- Keeps two ball bearings apart at their outer rings, inside the wheel hub of an outdoor robot.
- Hub bore: 47.01 mm, standing still. Bearings: 6005, 47 outside and 12 wide; their outer rings slide in this bore.
- The inner rings are pressed on the axle against a spacer of their own, 30 mm outside, which sets them exactly 14.0 mm apart. It turns with the axle.
- The part may touch only the outer rings, never the cages or anything that turns.
- Side load from the wheel when the robot turns on the spot: about 330 N along the axle.
- Greased and behind a shaft seal, -20 to 55 °C.
- 400 a year.

The inner rings already fix the spacing at 14.0 mm. If this ring were as long or longer, it could push the outer rings apart and load the balls sideways. I make it 13.9 mm, so the outer rings keep 0.1 mm of freedom.

It is a plain ring, turned and parted off from 6061 tube. The outside is 46.8 mm, 0.21 less than the bore, so it drops in by hand. The bore is 41 mm, which keeps its faces on the outer rings and leaves 5.5 mm all round the turning spacer.

The end face is π/4 × (46.8² - 41²) = 400 mm², so 330 N presses it with less than 1 MPa. Aluminium is ample. Tumbling takes off the burrs that would otherwise hold a ring off square.

CAD program (CadQuery, mm):

```python
"""Hub spacer."""

import cadquery as cq

HUB_BORE = 47
HUB_BEARINGS = (2, 28)
HUB_BEARING_W = 12
HUB_SPAN = HUB_BEARINGS[1] - HUB_BEARINGS[0] - HUB_BEARING_W


def make_ring(bore, outside, width):
    """A plain ring that stands on z = 0, or a disc if the bore is 0."""
    ring = cq.Workplane("XY").circle(outside / 2)
    if bore:
        ring = ring.circle(bore / 2)
    return ring.extrude(width)


result = make_ring(41, HUB_BORE - 0.2, HUB_SPAN - 0.1)
```
